- Leads one 6 mm air hose and two 5 mm cables out of the front end of a hose rail on a robot arm. From there they hang free to a moving tool, and rub at this spot all day.
- Rail: square aluminium tube, 20 mm outside, 16 mm inside, cut off square.
- An M3 screw, 3 mm long, sits flush in one wall of the tube, 3.5 mm from the end. It reaches 1 mm into the tube.
- The guide should carry the lines at least 25 mm beyond the tube.
- It hangs above open food and is wiped daily. Fitters pull the lines out and thread new ones.
- 1,500 a year.

Hoses that rub all day want a slippery, smooth mouth, so this is acetal. At 1,500 a year it is turned from rod in one go, without a mould.

The three lines fit into a circle of just under 12 mm. A bore of 13.5 mm lets them slide and be threaded together, and its edge inside the tube is chamfered. At the mouth that isn't enough: a chamfer leaves two edges, and the lines bend and rub over them. So the mouth is rounded inside to a radius of 2.5 mm; to give it the wall for that, the outside stays 20 mm up to the mouth.

A round spigot of 15.8 mm goes 12 mm into the 16 mm tube, up to a 24 mm collar that bears on the tube's end. The guide stands out by 30 mm, and its mouth begins to widen at 27.5 mm.

The collar also closes the tube. The square hole is 22.6 mm across its corners, so a round collar of only 20 mm would leave a gap in each, 2 mm along either wall, where crumbs collect above the food and no cloth reaches them. At 24 mm it covers each corner by 0.7 mm. It keeps that size for 3 mm, then slopes down to 20 mm over the next 2 mm, so that a cloth can follow it.

The spigot's wall is only 1.15 mm, too thin for a thread or for clamping. So it has a 3.1 mm hole in one side, and the tip of the tube's screw stands in it as a pin. The tip ends 0.25 mm short of the bore and can't touch a hose.

CAD program (build123d, mm):

```python
"""Hose guide."""

import math
from collections import namedtuple
from itertools import groupby
from build123d import *

X, Y, Z = Vector(1, 0, 0), Vector(0, 1, 0), Vector(0, 0, 1)
LEAD_IN = 0.5
DRILL_POINT = 140
RAIL = 20
RAIL_WALL = 2
GUIDE_LENGTH = 30
GUIDE_BORE = 13.5
GUIDE_PIN = 3.5
GUIDE_COLLAR = 24  # it covers the corners of the tube's square hole
GUIDE_MOUTH = 2.5  # the radius over which the lines bend and rub


def across(way):
    """The two axes that lie square to a way."""
    return (Y, Z) if abs(way.X) > 0.5 else (Z, X) if abs(way.Y) > 0.5 else (X, Y)


def stand(point, way, x_dir=None):
    """A place at the point, with its z along the way."""
    return Location(Plane(Vector(point), x_dir=x_dir or across(way)[0], z_dir=way))


def polar(radius, angle, z=0):
    return Vector(radius * math.cos(math.radians(angle)), radius * math.sin(math.radians(angle)), z)


def outline(corners, inset=0.0, z=0.0):
    """The face inside a band laid anticlockwise round circles (x, y, r); a negative r is a hollow."""
    circles, lines = [(Vector(x, y, z), r - inset) for x, y, r in corners], []
    if len(circles) == 1:
        return Face(Wire.make_circle(circles[0][1], Plane(circles[0][0])))
    for (a, ra), (b, rb) in zip(circles, circles[1:] + circles[:1]):
        out = polar(1, math.degrees(math.atan2((b - a).Y, (b - a).X) - math.acos((ra - rb) / (b - a).length)))
        lines.append(Edge.make_line(a + out * ra, b + out * rb))
    return Face(Wire([e for a, b in zip(lines, lines[1:] + lines[:1]) for e in (a, Edge.make_tangent_arc(a @ 1, a % 1, b @ 0))]))


def prism(corners, way, start, end, inset=0.0):
    """A straight prism along the axis of the way, between two places on that axis."""
    u, v = across(way)
    return stand((0, 0, 0), u.cross(v)) * Solid.extrude(outline(corners, inset, start), Z * (end - start))


def rod(point, way, d, length):
    return Solid.make_cylinder(d / 2, length, Plane(stand(point, way)))


def broken(profile):
    """A profile's points (r, z), each corner (r, z, c) chamfered by c."""
    points = []
    for before, (r, z, *c), after in zip(profile[-1:] + profile[:-1], profile, profile[1:] + profile[:1]):
        steps = [Vector(p[0] - r, p[1] - z).normalized() * c[0] for p in (before, after)] if c else [Vector()]
        points += [(r + s.X, z + s.Y) for s in steps]
    return [p for p, q in zip(points, points[1:] + points[:1]) if math.dist(p, q) > 1e-6]


def turned(profile):
    """A profile (r, z) revolved about z."""
    with BuildPart() as piece:
        with BuildSketch(Plane.XZ) as half:
            with BuildLine():
                Polyline(broken(list(profile)), close=True)
            make_face()
        revolve(half.sketch, Axis.Z)
    return piece.part


Cut = namedtuple("Cut", "kind name way spots d depth more")


def drilled(name, way, spots, d, depth):
    return Cut("drill", name, way, [Vector(p) for p in spots], d, depth, {})


def point_length(d):
    return d / 2 / math.tan(math.radians(DRILL_POINT / 2))


def removed(cut):
    """The solids that a feature takes away."""
    r, depth, more, first = cut.d / 2, cut.depth, cut.more, cut.spots[0]
    if cut.kind == "face":
        return [rod(first, cut.way, 1000, 10)]
    if cut.kind == "pocket":
        level = sum(first)
        return [prism(more["corners"], cut.way, level, level + depth * sum(cut.way), more["inset"])]
    if cut.kind == "slot":
        plane = Plane(stand(first, cut.way))
        points = [plane.to_local_coords(p) for p in cut.spots]
        with BuildPart() as groove:
            with BuildSketch(plane):
                if len(points) == 3:
                    SlotArc(Edge.make_three_point_arc(*points), cut.d)
                else:
                    add(outline([(p.X, p.Y, r) for p in points]))
            extrude(amount=depth, dir=-cut.way)
        return [groove.part]
    lead = LEAD_IN * more.get("fit", False)
    if cut.kind == "journal":
        profile = [(r - lead, 0), (r, -lead), (r, -depth), (more["clear"] / 2, -depth), (more["clear"] / 2, 0)]
    elif cut.kind in ("bore", "sink"):
        island = more.get("island", 0) / 2
        profile = [(island, 0), (r + lead, 0), (r, -lead), (r, -depth), (island, -depth)]
    else:
        drill, deep = more.get("drill", cut.d), more.get("deep", depth)
        profile = [(0, 0), (r, 0), (r, -depth), (drill / 2, -depth), (drill / 2, -deep), (0, -deep - point_length(drill))]
    tool = turned(profile)
    return [stand(p, cut.way) * tool for p in cut.spots]


GUIDE_SEAT = RAIL / 2 - RAIL_WALL - 0.1
HOSE_GUIDE = [(GUIDE_BORE / 2, -12, 0.4), (GUIDE_SEAT, -12, 0.4), (GUIDE_SEAT, 0), (GUIDE_COLLAR / 2, 0), (GUIDE_COLLAR / 2, 3), (RAIL / 2, 5),
              (RAIL / 2, GUIDE_LENGTH, 0.4), (GUIDE_BORE / 2, GUIDE_LENGTH)]
GUIDE_CUTS = [drilled("hole for the tip of the set screw", X, [(GUIDE_SEAT, 0, -GUIDE_PIN)], 3.1, 2)]
with BuildPart() as guide:
    add(turned(HOSE_GUIDE))
    rims = guide.edges().filter_by(GeomType.CIRCLE).group_by(Axis.Z)[-1]
    fillet(rims.sort_by(SortBy.LENGTH)[0], GUIDE_MOUTH)  # the inner rim of the mouth
blank = guide.part
cuts = GUIDE_CUTS

with BuildPart() as piece:
    add(blank)
    for _, side in groupby(cuts, lambda cut: cut.way):
        add([solid for cut in side for solid in removed(cut)], mode=Mode.SUBTRACT)

result = piece.part
```
